Inside a round aluminium hull, nuts on pairs of M10 studs need something flat to pull against. One piece per pair, three pairs in the vehicle, 600 pieces a year.

Hull bore: 82 mm. Measure radially from its axis, and lengthwise from the middle of the pair. The studs stand 40 mm apart and end 27.4 mm from the axis. Their nuts are 5 mm high, 16 mm across flats, and pull with 3 kN each.

Two of the pieces, facing each other, also hold a light camera frame. It stands against their bow ends, 36 mm from the middle, with one M3 screw in each, 37.2 mm from the axis, measured level and not radially; the port screw lies 6 mm low and the starboard one 6 mm high. All three must be the same part. It is dry inside; leads run down the middle of the hull.

I mill it from 6061-T6 bar and leave it bare, as it stays dry.

The back has the bore's 41 mm radius, so the 3 kN from each nut spreads into the hull wall instead of denting it along a line. The flat lies 34 mm from the axis. With a 5 mm nut on it, the stud's end still stands out 1.6 mm.

That makes the saddle 7 mm thick in the middle. It is 22 mm wide, which carries the 16 mm nut with room to spare, and 72 mm long, so that its end is the camera frame's seat. Stud holes are 10.2 mm.

Each end has one M3 thread, 7 mm deep, on opposite sides of the centre line. The piece is then the same whichever end leads, and one part serves both sides of the hull, as the frame's two screws lie half a turn apart. At 37.2 mm the thread lies midway through the section, with about 1.7 mm of metal on each side.

CAD program (FreeCAD, mm):

```python
"""Saddle. Gives the stud nuts a flat seat; either end takes a screw of the camera frame."""

import FreeCAD as App
import Part
from FreeCAD import Vector

hull_bore = 82
stud_pitch = 40
stud_hole = 10.2
saddle_l, saddle_w, saddle_face = 72, 22, 34  # the face lies so far from the hull's axis
saddle_screw, saddle_tap = (37.2, 6), 7  # from the hull's axis, and aside so that a driver passes the camera's pivots


def tapped(at, along, d, pitch, thread, depth):
    """The room of a blind tapped hole: the thread, the core hole beyond it and the drill's point."""
    core = d - pitch
    return Part.makeCylinder(d / 2, thread, at, along).multiFuse([
        Part.makeCylinder(core / 2, depth - thread, at + along * thread, along),
        Part.makeCone(core / 2, 0, 0.3 * core, at + along * depth, along),
    ])


def pair(middle, pitch):
    return middle - pitch / 2, middle + pitch / 2


def saddle_blank(width, face, y, bore=hull_bore):
    """A bar along y whose back fits a tube's bore."""
    length = y[1] - y[0]
    tube = Part.makeCylinder(bore / 2, length, Vector(0, y[0], 0), Vector(0, 1, 0))
    return tube.common(Part.makeBox(width, length, bore, Vector(-width / 2, y[0], face)))


SADDLE_TAPS = [(Vector(-s * saddle_screw[1], s * saddle_l / 2, saddle_screw[0]), Vector(0, -s, 0)) for s in (-1, 1)]

saddle = saddle_blank(saddle_w, saddle_face, pair(0, saddle_l))
for y in pair(0, stud_pitch):
    saddle = saddle.cut(Part.makeCylinder(stud_hole / 2, hull_bore, Vector(0, y, 0)))
for at, along in SADDLE_TAPS:
    saddle = saddle.cut(tapped(at, along, 3, 0.5, saddle_tap, saddle_tap + 2))

result = saddle.removeSplitter()
Part.show(result)
```
